This is the outward half of a toy robot's hollow left arm. The arm splits on an upright, fore-and-aft plane. Sizes count from the shoulder axis on that plane.

- The elbow is 45 mm below; from it the forearm points 50° forward of straight down.
- The wrist, 34.5 mm along the forearm, traps a hand with a neck 10 mm wide and 4 mm thick, half of it in each half arm.
- The inner half has two screw wells with 5 mm seats, 1.2 mm deep: 10 mm back and 12.6 mm down, and 11.5 mm forward and 54.5 mm down. Screws are 2.3 by 8 mm and come from the body's side.
- A 3 mm lamp shines outward 19 mm down, under a clear cover with two 2 mm pegs, 14.8 and 28 mm down.
- A shoulder pad has two 2.4 mm pegs on the plane, 5 mm before and behind the axis.
- Reach outward: 25 mm at most.
- Falls from 0.85 m in a 0.55 kg toy. 120,000 a year.

The outward half is the one people see, so it has no screw heads. It carries two 4.8 mm bosses with pilot holes, whose ends stand 1.2 mm past the seam and drop into the wells. They line up the halves and take the shear of a fall.

It is an ABS shell with 1.6 mm walls, 1.8 mm on the shoulder, injection moulded and drawn straight outward. Shoulder, upper arm, elbow and bent forearm all taper away from the seam, so the raised bands and the joint disc at the elbow need no slides. The shoulder reaches 22 mm out.

With a plain hollow, four spots would be far thicker than the wall and leave sink marks on the face that people see: the joint disc would be solid, 5.9 mm with the wall under it, the band round the upper arm 3 to 3.7 mm thick at front and back, the raised plates on the shoulder's front and back 2.7 mm, and the lower boss solid for 5 mm past its pilot hole. So the hollow follows disc, band and plates, at about 1.6 to 2 mm under their faces; only strips less than 2 mm wide along their edges are thicker. The lower pilot hole runs on to 11 mm from the seam, and ends about 2 mm under the skin.

A flat plinth 11.2 mm from the seam carries the cover. It has a 3.1 mm hole for the lamp and two 2.1 mm holes for the pegs. At the wrist a slot 10.3 mm wide and 2.15 mm deep closes round half of the hand's neck. On top, half-round notches take the pad's pegs, so the pad bridges the seam.

The model, in CadQuery:

```python
"""Left outer arm. x counts outward from the seam, and y to the rear.
Heights count from the floor: the shoulder axis lies at y = 0, z = 161."""

import math
import cadquery as cq

WALL = 1.6
DRAFT = 0.7  # degrees
SKIN_DRAFT = 1.5
CEMENT = 0.1  # play of the glued lamp in its hole, on the diameter
SCREW_LONG = 8
PILOT_D = 1.8
BOSS_D = 4.8
SPIGOT = 1.2
WELL_FLOOR = 1.5
PEG_D = 2.4
SHOULDER_Z, ELBOW_Z, FOREARM_BEND = 161, 116, 50
SHOULDER = ((0, ((-16, 142.5, 1), (16, 142.5, 1), (17, 174, 15), (-17, 174, 15))), (5.5, ((-15.8, 142.7, 1), (15.8, 142.7, 1), (16.8, 173.8, 15), (-16.8, 173.8, 15))),
            (13, ((-14.8, 153, 1), (14.8, 153, 1), (16.2, 173, 14.5), (-16.2, 173, 14.5))), (15.5, ((-11, 154.5, 1), (11, 154.5, 1), (13, 172, 12), (-13, 172, 12))))
UPPER_ARM = ((119, -10.6, 10.6, 9, 10.4, 2.4), (147, -10.8, 10.8, 9.2, 10.6, 2.4))
ARM_BAND = ((128, -12, 12, 10.4, 10.9, 2.6), (138.8, -12.2, 12.2, 10.6, 10.9, 2.6))
ELBOW = ((106, -7, 7, 7, 7, 2.3), (112, -12, 12, 12, 12, 2.5), (121, -12.6, 12.4, 12.6, 12.4, 2.7), (123.7, -11.6, 11.4, 11, 11, 2.6))
FOREARM = ((0, -11.6, 11.4, 11.6, 11.4, 2.5), (8, -13, 12.8, 13.4, 13, 2.6), (20, -13.2, 13, 13.8, 13.2, 2.6), (29, -12.8, 12.4, 13.4, 12.6, 2.5), (32.5, -11.2, 10.6, 11.4, 10.4, 2.4),
           (34.5, -9.4, 9, 8.6, 7.4, 2.4))
FOREARM_RINGS, WRIST = (20, 26), 34.5
ARM_SCREWS = ((10, 148.4), (-11.5, 106.5))
PAD_PEGS = (-5, 5)
PLINTH_X, COVER_W, COVER_LOW, COVER_HIGH, ARM_LAMP_Z = 11.2, 15, 124.4, 149.8, 142
COVER_PEGS = (133, 146.2)

FOREARM_ANGLE = math.radians(270 - FOREARM_BEND)
FOREARM_PLANE = cq.Plane((0, 0, ELBOW_Z), (0, math.cos(FOREARM_ANGLE), math.sin(FOREARM_ANGLE)), (-1, 0, 0))
UPRIGHT_PLANE = cq.Plane((0, 0, 0), (0, 0, 1), (-1, 0, 0))
OPEN = (False, False)


def oblong(u0, u1, v0, v1, r=0):
    return (u0, v0, r), (u1, v0, r), (u1, v1, r), (u0, v1, r)


def outline(plane, corners, w=0, inset=0.0):
    """The closed wire through corners (u, v, radius) at w along the plane's normal, moved inward by inset."""
    at = [cq.Vector(*c[:2]) for c in corners]
    hand = math.copysign(1, sum(a.cross(b).z for a, b in zip(at, at[1:] + at[:1])))
    bends = []
    for k, corner in enumerate(corners):
        come, go = (at[k] - at[k - 1]).normalized(), (at[(k + 1) % len(at)] - at[k]).normalized()
        turn = math.atan2(come.cross(go).z, come.dot(go))
        left = cq.Vector(-come.y - go.y, come.x + go.x).normalized()
        tip = at[k] + left * (hand * inset / math.cos(turn / 2))
        r = max(corner[2] - inset * hand * math.copysign(1, turn), 0.15) if corner[2:] and corner[2] else 0
        run, rise = r * abs(math.tan(turn / 2)), r * (1 / math.cos(turn / 2) - 1)
        bends.append([(p.x, p.y) for p in (tip - come * run, tip + left * math.copysign(rise, turn), tip + go * run)])
    wire = cq.Workplane(plane).workplane(offset=w).moveTo(*bends[0][0])
    for k, (start, middle, end) in enumerate(bends):
        if k:
            wire = wire.lineTo(*start)
        if start != end:
            wire = wire.threePointArc(middle, end)
    return wire.close()


def taper(length, draft=DRAFT):
    return abs(length) * math.tan(math.radians(draft))


def prism(plane, corners, a, b, draft=DRAFT, inset=0.0):
    """The outline at a, drawn to b and narrowing by the draft."""
    if not draft:
        return outline(plane, corners, a, inset).extrude(b - a).val()
    return cq.Solid.makeLoft([outline(plane, corners, a, inset).val(), outline(plane, corners, b, inset + taper(b - a, draft)).val()], True)


def seat(at, x=0):
    """The place of a round part that points outward from x."""
    return cq.Plane((x, *at), (0, 0.6, 0.8), (1, 0, 0)).location


def pin(at, d, a, b, draft=DRAFT):
    """A round of diameter d at a, drawn to b and narrowing by the draft."""
    return cq.Solid.makeCone(d / 2, d / 2 - taper(b - a, draft), b - a).moved(seat(at, a))


def turned(at, profile):
    """A profile of (radius, place along the axis, corner radius), revolved."""
    return outline("XZ", profile).revolve(360, (0, 0, 0), (0, 1, 0)).val().moved(seat(at))


def stack(levels, inset=0.0):
    """A faceted half body through outlines at rising levels from the parting; with an inset, the room in it."""
    places = [-1 if w == 0 and inset > 0 else w - inset * (k + 1 == len(levels)) - 0.4 * inset * (0 < k < len(levels) - 1) for k, (w, _) in enumerate(levels)]
    return cq.Solid.makeLoft([outline("YZ", c, w, inset).val() for w, (_, c) in zip(places, levels)], True)


def even(rows, count):
    """Rows at even steps, on curves that pass through the given ones and never overshoot them."""
    steps = [math.hypot(b[0] - a[0], max(abs(v - u) for u, v in zip(a[1:5], b[1:5]))) for a, b in zip(rows, rows[1:])]
    rates = [[(v - u) / h for u, v in zip(a, b)] for a, b, h in zip(rows, rows[1:], steps)]
    slopes = [rates[0], *([2 * p * q / (p + q) if p * q > 0 else 0 for p, q in zip(a, b)] for a, b in zip(rates, rates[1:])), rates[-1]]
    out = []
    for i in range(count):
        s, k = i * sum(steps) / (count - 1), 0
        while k < len(steps) - 1 and s > steps[k]:
            s, k = s - steps[k], k + 1
        t, h = s / steps[k], steps[k]
        out.append([(1 + 2 * t) * (1 - t) ** 2 * a + t * (1 - t) ** 2 * h * p + t * t * (3 - 2 * t) * b + t * t * (t - 1) * h * q
                    for a, b, p, q in zip(rows[k], rows[k + 1], slopes[k], slopes[k + 1])])
    return out


def arch(x, y0, y1, mid, high, n, slope, lean):
    """Half a section across X: y0 to y1 wide at mid and high above it; n is 2 for an ellipse and more for a fuller one."""
    y, half = (y0 + y1) / 2, (y1 - y0) / 2
    draw = min(slope * abs(high), 0.6 * half)
    turns = [k * math.pi / 200 for k in range(201)]
    rise = [abs(math.sin(t)) ** (2 / n) if 0 < k < 200 else 0 for k, t in enumerate(turns)]
    fine = [(y + (half - draw * r) * math.copysign(abs(math.cos(t)) ** (2 / n), math.cos(t)), high * r) for t, r in zip(turns, rise)]
    run = [0]
    for a, b in zip(fine, fine[1:]):
        run.append(run[-1] + math.dist(a, b))
    flat = [fine[0]]
    for k in range(1, 14):
        s = run[-1] * k / 14
        i = max(j for j, length in enumerate(run) if length <= s)
        flat.append([a + (b - a) * (s - run[i]) / (run[i + 1] - run[i]) for a, b in zip(fine[i], fine[i + 1])])
    flat.append(fine[-1])
    ways = [cq.Vector(way * lean * abs(high), -draw, way * high).normalized() * (run[-1] / 14) for way in (1, -1)]
    return cq.Edge.makeSpline([cq.Vector(x + lean * abs(h), v, mid + h) for v, h in flat], ways, parameters=list(range(15)), scale=False)


def limb(rows, inset=0.0, shut=(True, True), at=UPRIGHT_PLANE):
    """The outer half of a left limb, upright or along the bent forearm, through rows (place, y0, y1, inward, out, n), drafted from the parting.
    A positive inset gives the room inside it, which runs past the parting and past ends that aren't shut; a negative one a proud skin."""
    rows = [(t, y0, y1, -out, inward, n) for t, y0, y1, inward, out, n in rows]
    count = 16 if len(rows) > 2 else 2
    fine, laid = even(rows, 800), even(rows, count)
    first, last = rows[0][0], rows[-1][0]
    if inset:
        start, end = (x + way * (inset if closed else -1 * (inset > 0)) * (1 if inset > 0 else 0.7) for x, way, closed in ((first, 1, shut[0]), (last, -1, shut[1])))
        for row in laid:
            row[0] = start + (row[0] - first) * (end - start) / (last - first)
            x = min(max(row[0], first), last) if inset > 0 else row[0]
            near = [(r, math.sqrt(inset ** 2 - (r[0] - x) ** 2)) for r in fine if abs(r[0] - x) < abs(inset)] or [(min(fine, key=lambda r: abs(r[0] - x)), abs(inset))]
            for i, way in enumerate((1, -1, 1, -1), 1):
                way *= math.copysign(1, inset)
                row[i] = way * max(way * r[i] + reach for r, reach in near)
            row[5] = near[len(near) // 2][0][5]
    mid, wires = 1 if inset > 0 else 0, []
    for k, (x, y0, y1, z0, _, n) in enumerate(laid):
        a, b = laid[max(k - 1, 0)], laid[min(k + 1, count - 1)]
        steep = min(math.hypot(1, max(abs(b[1] - a[1]), abs(b[2] - a[2])) / (b[0] - a[0])), 2)
        lean = taper(1, DRAFT + 0.2) * (1 - 2 * (x - laid[0][0]) / (laid[-1][0] - laid[0][0]))
        curve = arch(x, y0, y1, mid, z0 - mid, n, taper(steep, SKIN_DRAFT), lean)
        base = cq.Edge.makeLine(cq.Vector(x, y0, mid), cq.Vector(x, y1, mid))
        wires.append(cq.Wire.assembleEdges([curve, base]).moved(at.location))
    return cq.Solid.makeLoft(wires)


def seam_boss(at, depth=45):
    return pin(at, BOSS_D, -SPIGOT, depth, -DRAFT)


def seam_spigot(at):
    return pin(at, BOSS_D, -SPIGOT, 0.5, -DRAFT)


def pilot(at, mouth, floor):
    return pin(at, PILOT_D + 0.06, mouth, floor)


def seam_pilot(at):
    return pilot(at, -SPIGOT - 0.5, SCREW_LONG - WELL_FLOOR - SPIGOT + 1.2)


def plinth(inset=0.0):
    return prism("YZ", oblong(-COVER_W / 2 - 0.3, COVER_W / 2 + 0.3, COVER_LOW - 2, COVER_HIGH + 1, 2), 2, PLINTH_X - inset, DRAFT, inset)


def arm_form(inset=0.0):
    return stack(SHOULDER, 1.15 * inset).fuse(
        limb(UPPER_ARM, inset, OPEN),
        limb(ELBOW, inset),
        limb(FOREARM, inset, (False, True), FOREARM_PLANE),
        plinth(inset),
        turned((0, SHOULDER_Z + 0.8), ((0, 6), (11.5 - inset, 6), (11.1 - inset, 19.6 - inset, 5 - inset), (0, 22 - inset))),
    )


def arm_reliefs():
    reliefs = [limb(ARM_BAND)]
    skin = limb(FOREARM, -0.35, (False, True), FOREARM_PLANE)
    for t in FOREARM_RINGS:
        ring = prism("XY", oblong(t - 0.6, t + 0.6, -20, 20), 0, -16, 0.55).moved(FOREARM_PLANE.location)
        reliefs.append(skin.intersect(ring).clean())
    for proud, reach in ((0.7, 2.6), (0.35, 5.4)):  # steps in the band
        step = prism("YZ", oblong(-20, 20, ARM_BAND[0][0] + 0.5, ARM_BAND[1][0] - 0.5), 0, reach)
        reliefs.append(limb(ARM_BAND, -proud, OPEN).intersect(step).clean())
    for y in (-1, 1):  # the plate under the pad, and its border
        for grow, face in ((0, 17.1), (1.4, 16.7)):
            plate = prism("XZ", ((-1, 144.8 - grow), (4.4 + grow, 144.8 - grow, 0.6), (7.6 + 1.4 * grow, 153.4 - grow / 7, 0.4), (-1, 153.4 - grow / 7)), y * 14, y * 20, 0)
            reliefs.append(plate.intersect(prism("YZ", oblong(-face, face, 140, 160), 0, 12, 2)).clean())
    reliefs.append(turned((0, ELBOW_Z), ((0, 11), (6.2, 11), (6, 15.4, 1.6), (0, 16.6))))
    return reliefs


def arm_cores():
    """The hollow behind disc, band and plates, which keeps them from sinking. It narrows outward, as the mould's core is drawn."""
    low, high = ARM_BAND[0][0] + WALL, ARM_BAND[1][0] - WALL
    band = [(x, oblong(-half, half, low + draw, high - draw)) for x, half, draw in ((-1, 11.2, 0), (4, 10.1, 0.1), (7.6, 7.4, 0.2))]  # flat faces under the band's curve
    cores = [turned((0, ELBOW_Z), ((0, 8), (4.6, 8), (4.4, 14, 0.8), (0, 14.9))), stack(band)]
    for y in (-1, 1):  # the plate under the pad, with its border
        plate = prism("XZ", ((-2, 144.7), (4.8, 144.8), (7.6, 152.1), (-2, 152.3)), y * 13, y * 20, 0)
        cores.append(plate.intersect(prism("YZ", oblong(-15.1, 15.1, 140, 160), -1, 12, 2)).clean())
    return cores


def wrist_slot():
    return prism("XY", oblong(WRIST - 4, WRIST + 2, -5.15, 5.15), 1, -2.15, 0).moved(FOREARM_PLANE.location)


def make_left_outer_arm():
    room = arm_form(WALL).cut(*(seam_boss(at, 25) for at in ARM_SCREWS))
    upper, lower = ARM_SCREWS  # the lower pilot hole runs on, so that its boss isn't solid under the skin
    pilots = [seam_pilot(upper), pilot(lower, -SPIGOT - 0.5, 11)]
    pad_holes = cq.Workplane("XY", origin=(0, 0, 169)).pushPoints([(0, y) for y in PAD_PEGS]).circle((PEG_D + 0.1) / 2).extrude(11)
    lamp_hole = cq.Workplane("YZ", origin=(8, 0, 0)).center(0, ARM_LAMP_Z).circle((3 + CEMENT) / 2).extrude(5)
    cover_holes = cq.Workplane("YZ", origin=(8, 0, 0)).pushPoints([(0, z) for z in COVER_PEGS]).circle((PEG_D - 0.3) / 2).extrude(5)
    return (
        cq.Workplane(obj=arm_form())
        .union(cq.Workplane().newObject(arm_reliefs()))
        .cut(cq.Workplane(obj=room))
        .cut(cq.Workplane().newObject(arm_cores()))
        .union(cq.Workplane().newObject([seam_spigot(at) for at in ARM_SCREWS]))
        .cut(cq.Workplane().newObject([wrist_slot(), *pilots]))
        .cut(pad_holes)
        .cut(lamp_hole)
        .cut(cover_holes)
    )


result = make_left_outer_arm()
```
